- Closes the end of a mobile robot's frame and backs its bumper. 300 a year.
- Heights are from the ground, widths from the robot's middle; depth is from the inside of the outer shell, against which the part lies.
- The floor plate, underside at 252, runs up to it from behind.
- A 4 mm steel rib is welded across its back from one side flange to the other, underside at height 158. It is 40 mm deep out to widths of ±90, and tapers to 24 mm at the flanges.
- Bumper: three M4 screws from behind at height 147, widths 0 and ±80; a 3 mm switch lead beside them at 45.
- Worst push on the bumper: the robot driving against a wall until its tyres slip, 1,350 N.
- An insert panel, 220 × 66, passes through, centred at 216. Its back flange is held by M4 screws from behind at ±118, heights 196 and 236.
- A plastic cover above takes M3 screws at ±87, height 269.5.
- Steered running gear sweeps 115 mm round points 185 to each side and 143.5 deep.

The bumper pushes about 100 mm below the floor plate, and the panel's opening leaves only a narrow leg of sheet on each side to carry that moment: 1,350 N × 0.102 m = 138 N m. As flat 4 mm strips, 30 mm wide, the legs would see nearly 900 MPa. So each side is bent back into a flange 30 mm deep. The two angle sections bring the stress down to about 80 MPa, well inside S235.

The strip below the opening spans 272 mm between the flanges. A push at its middle gives 1,350 N × 0.272 m / 4 = 92 N m, which alone would put about 750 MPa into 45.6 × 4 mm of flat sheet. The rib welded behind it carries that moment at under 90 MPa, so the plate mustn't be used without it.

The flanges end at height 252, where they meet the floor plate's underside and are welded to it. Above that the plate is narrower and flat, just tall enough for the cover's M3 threads.

Laser cutting gives the opening, 0.4 mm clear of the panel all round, and the holes in one go. The M3 and M4 threads are tapped in a jig straight into the 4 mm sheet. The bumper's holes stay plain, because its screws pass through.

CAD program (build123d, mm):

```python
"""End plate."""

from math import cos, radians, sin, tan
from build123d import *

SHELL = (239, 388, 417, 30)
SEAM_X = 140
HEM_SCREW_X, HEM_SCREW_Z = 87, 269.5
SKIN_T = 2
SHELL_FOOT_Z = 137
SHELL_TOP_Z = 284
BUMPER_H = 20
BUMPER_Z = SHELL_FOOT_Z + BUMPER_H / 2
BUMPER_SCREW_X = (-80, 0, 80)
STRIP_LEAD_X = 45
PANEL_Z = 216
PANEL = (220, 66)
PANEL_SCREW = (118, 20)
PLATE_Z = 252
PLATE_T = 4
END_FLANGE = 30
SIDES = (-1, 1)
CUT = Mode.SUBTRACT


def outline(points):
    """A closed sketch through (x, y) or (x, y, corner radius)."""
    if sum(a[0] * b[1] - a[1] * b[0] for a, b in zip(points, [*points[1:], points[0]])) < 0:
        points = points[::-1]
    with BuildSketch() as sketch:
        Polygon(*[p[:2] for p in points], align=None)
        for x, y, radius in (p for p in points if len(p) > 2 and p[2]):
            fillet(sketch.vertices().sort_by_distance((x, y, 0))[0], radius)
    return sketch.sketch


def rounded(width, height, radius, at=(0, 0)):
    with BuildSketch() as sketch, Locations(at):
        if 2 * radius >= min(width, height):
            SlotOverall(max(width, height), min(width, height), rotation=90 * (height > width))
        else:
            RectangleRounded(width, height, radius)
    return sketch.sketch


def bent(line, thickness, radius):
    """The section of a bent sheet that lies to the left of line; radius is inside the bends."""
    points = [Vector(*p) for p in line]
    ways = [(b - a).normalized() for a, b in zip(points, points[1:])]
    near, far = [], []
    for p, a, b in zip(points, [ways[0], *ways], [*ways, ways[-1]]):
        q, turn = p + Vector(-a.Y - b.Y, a.X + b.X) * (thickness / (1 + a.dot(b))), a.cross(b).Z
        near.append((p.X, p.Y, (abs(turn) > 1e-6) * (radius + thickness * (turn > 0))))
        far.append((q.X, q.Y, (abs(turn) > 1e-6) * (radius + thickness * (turn < 0))))
    return outline(near + far[::-1])


def along_y(y):
    """Sketch in (x, z), extruded toward -y."""
    return Plane.XZ.offset(-y)


def pins(starts, way, diameter, length, mode=Mode.ADD):
    with Locations(*[Plane(start, z_dir=way) for start in starts]):
        Cylinder(diameter / 2, length, align=(Align.CENTER, Align.CENTER, Align.MIN), mode=mode)


def holes(starts, way, diameter, depth):
    pins(starts, way, diameter, depth, CUT)


def flange(start, end, face, out, height, thickness, radius, angle=90):
    """A flange bent from the edge start-end of a sheet's outer face, away from that face's normal."""
    start, end, face, out = map(Vector, (start, end, face, out))
    setback = (radius + thickness) * tan(radians(angle / 2))
    section = bent([(-setback - 0.5, 0), (0, 0), (height * cos(radians(angle)), height * sin(radians(angle)))], thickness, radius)
    extrude(Plane(start, x_dir=out, z_dir=out.cross(-face)) * section, (end - start).length, dir=end - start)


RIGHT = (1, 0, 0)
FORE = (0, 1, 0)
AFT = (0, -1, 0)
SHELL_Y = SHELL[1] - SKIN_T  # inside of the end shell
PANEL_SCREWS = [(i * PANEL_SCREW[0], PANEL_Z + j * PANEL_SCREW[1]) for j in SIDES for i in SIDES]

setback = 2 * PLATE_T
with BuildPart() as plate:
    extrude(along_y(SHELL_Y) * outline([(0, SHELL_FOOT_Z), (SEAM_X - setback, SHELL_FOOT_Z), (SEAM_X - setback, PLATE_Z), (SEAM_X - setback - 4, PLATE_Z), (SEAM_X - setback - 4, SHELL_TOP_Z - 4, 6), (0, SHELL_TOP_Z - 4)]), PLATE_T)
    flange((SEAM_X, SHELL_Y, SHELL_FOOT_Z), (SEAM_X, SHELL_Y, PLATE_Z), FORE, RIGHT, END_FLANGE, PLATE_T, PLATE_T)  # welded to the chassis plate, for knocks on the bumper
    holes([(HEM_SCREW_X, SHELL_Y, HEM_SCREW_Z)], AFT, 3, PLATE_T)
    mirror(about=Plane.YZ)
    extrude(along_y(SHELL_Y) * rounded(PANEL[0] + 0.8, PANEL[1] + 0.8, 5.4, (0, PANEL_Z)), PLATE_T, mode=CUT)
    holes([(x, SHELL_Y, z) for x, z in PANEL_SCREWS], AFT, 4, PLATE_T)
    holes([(x, SHELL_Y, BUMPER_Z) for x in BUMPER_SCREW_X], AFT, 4.5, PLATE_T)
    holes([(STRIP_LEAD_X, SHELL_Y, BUMPER_Z)], AFT, 5, PLATE_T)

result = plate.part
```
